Two swivelling casters carry the tail of a 9 kg robot mower over wet grass. This part joins the caster's wheel to its swivel stem; 60,000 a year.

Datum: swivel axis at ground level; x forward, z up, in mm.

- Wheel: 76 across, tyre 30 wide, hub 33.2 long. It turns on a 5.95 steel pin at x −20, z 38, which can span at most 40.2.
- Stem: steel, 7.9 across, standing up from z 80 on the swivel axis and fixed to this part.
- Upward load goes into the flange of a plain bush, 15 across, at z 92.
- Two screw heads sit above at x ±25, down to z 89.5. The part turns freely under them, and a screwdriver must reach both from below with the wheel out.
- Loads, dropping off an edge: 90 N upward at the wheel, with 30 N sideways at the ground.

The stem's seat decides the material. The two loads make about 3.1 N m there, and over a 12 mm bore that presses the plastic with 6 x 3,100 / (7.9 x 12²) = 16 MPa. Glass-filled nylon carries this, and injection moulding suits the ribbed shape.

The bore is 7.82 mm, a 0.08 mm press on the stem. Its 15 mm boss ends at z 92, squarely under the bush's flange, and three ribs spread its load into the crown.

The cheeks are 2.6 mm thick at the tip and thicken upward with their draft. At the axle they stand 33.8 mm apart, leaving 0.3 mm on each side of the hub, and measure 39.4 mm outside. The crown's underside clears the tyre by 4 mm. A short web joins the cheeks in front.

A slot in the crown's rear edge lets the screwdriver reach the rear screw. The front one lies ahead of the crown.

The part in build123d (millimetres):

```python
"""Caster fork."""

import math
from build123d import *

RIB = 1.8
CASTER_R = 38
TRAIL = 20
FORK_Z = 80
FORK_TOP_Z = 92
STEM_D = 7.9
SOCKET_SCREW = 25
CHEEK_Y = 18.3
PIN_HOLE = 6.2


def tan(degrees):
    return math.tan(math.radians(degrees))


def polar(radius, degrees, about=(0, 0)):
    return about[0] + radius * math.cos(math.radians(degrees)), about[1] + radius * math.sin(math.radians(degrees))


def rect(length, width, radius, at=(0, 0)):
    return [(at[0] + sx * length / 2, at[1] + sy * width / 2, radius) for sx, sy in ((1, 1), (-1, 1), (-1, -1), (1, -1))]


def outline(corners, z=0, grow=0, slope=0):
    """A polygon with rounded corners (x, y, radius), anticlockwise and grown outward, in the plane that rises by slope along x from z."""
    stretch = math.hypot(1, slope)
    points, arcs, edges = [Vector(x * stretch, y) for x, y, _ in corners], [], []
    for k, corner in enumerate(points):
        come, go = (corner - points[k - 1]).normalized(), (points[(k + 1) % len(points)] - corner).normalized()
        turn = math.atan2(come.cross(go).Z, come.dot(go))
        corner = corner + Vector(come.Y + go.Y, -come.X - go.X) * (grow / (1 + come.dot(go)))
        radius = corners[k][2] and max(corners[k][2] + (grow if turn > 0 else -grow), 0.4)
        run = radius * abs(math.tan(turn / 2))
        arcs.append((corner - come * run, corner + (go - come).normalized() * (radius / math.cos(turn / 2) - radius), corner + go * run))
    for arc, following in zip(arcs, arcs[1:] + arcs[:1]):
        if (arc[0] - arc[2]).length > 1e-6:
            edges.append(Edge.make_three_point_arc(*arc))
        edges.append(Edge.make_line(arc[2], following[0]))
    return Wire(edges).transform_shape(Plane((0, 0, z), (1, 0, slope), (-slope, 0, 1)).reverse_transform)


def through(*outlines):
    return Solid.make_loft(outlines, ruled=True)


def tiers(corners, *rows):
    """A solid on one plan through rows of (z, grow) or (z, grow, slope)."""
    return through(*(outline(corners, *row) for row in rows))


def block(corners, z0, z1, draft=1.0, grow=0):
    """A solid on a plan at z0 that narrows toward z1 by its draft."""
    return tiers(corners, (z0, grow), (z1, grow - abs(z1 - z0) * tan(draft)))


def profile(corners, y0, y1):
    """A side view (x, z, radius), drawn out from y0 to y1."""
    return Solid.extrude(Plane.XZ.offset(-y0) * Face(outline(corners)), (0, y1 - y0, 0))


def turned(section, at=(0, 0)):
    """A solid of revolution about an upright axis, from its section (radius, z)."""
    return Pos(*at) * Solid.revolve(Face(Wire.make_polygon([(r, 0, z) for r, z in section])), 360, Axis.Z)


def cone(d, z0, z1, at=(0, 0), draft=0.0):
    """An upright round, d across at z0, that narrows toward z1 by its draft."""
    return turned([(0, z0), (d / 2, z0), (d / 2 - abs(z1 - z0) * tan(draft), z1), (0, z1)], at)


def post(d, tip, root, at=(0, 0)):
    """A boss, d across at its tip, with draft."""
    return cone(d, tip, root, at, -0.7)


def pilot(d, mouth, end, at=(0, 0), lead=0.4, draft=0.0):
    """A cored hole, d across at its end, with a lead-in at its mouth."""
    way, r = math.copysign(lead, end - mouth), d / 2 + (abs(end - mouth) - lead) * tan(draft)
    return turned([(0, mouth), (r + lead, mouth), (r, mouth + way), (d / 2, end), (0, end)], at)


def rod(d, start, end):
    start, end = Vector(start), Vector(end)
    return Solid.make_cylinder(d / 2, (end - start).length, Plane(start, z_dir=end - start))


def rib(start, end, tip, root, thick=RIB):
    """An upright rib between two points of the plan, thick at its tip, with draft."""
    run = Vector(end) - Vector(start)
    place = Pos((Vector(start) + Vector(end)) / 2) * Rot(0, 0, math.degrees(math.atan2(run.Y, run.X)))
    return place * block(rect(run.length, thick, 0), tip, root, -0.6)


def cut(*tools):
    add(list(tools), mode=Mode.SUBTRACT)


with BuildPart() as fork:
    add(block(rect(46, 2 * CHEEK_Y + 4, 2, (-9, 0)), FORK_Z, FORK_Z + 3.5, 1))
    side = profile([(-TRAIL + 5, CASTER_R - 9, 7), (13, FORK_Z - 6, 8), (13.2, FORK_Z + 1, 0), (-31, FORK_Z + 1, 0), (-TRAIL - 9, CASTER_R - 9, 7)], -30, 30)
    add([side & rib((-40, y), (20, y), CASTER_R - 10, FORK_Z + 1, 2.6) for y in (CHEEK_Y, -CHEEK_Y)])
    add(rib((11.5, -CHEEK_Y), (11.5, CHEEK_Y), FORK_Z - 6, FORK_Z + 1, 2.2))
    add(post(15, FORK_TOP_Z, FORK_Z + 2))
    add([rib(polar(6, a), polar(length, a), FORK_Z + 7.5, FORK_Z + 2, 2.2) for a, length in ((90, 17), (180, 18), (270, 17))])
    cut(block(rect(20, 10, 4.9, (-SOCKET_SCREW - 5, 0)), FORK_Z, FORK_TOP_Z, -1))  # a driver reaches the socket's rear screw through here
    cut(pilot(STEM_D - 0.08, FORK_Z, FORK_TOP_Z), rod(PIN_HOLE, (-TRAIL, -22, CASTER_R), (-TRAIL, 22, CASTER_R)))

result = fork.part
```
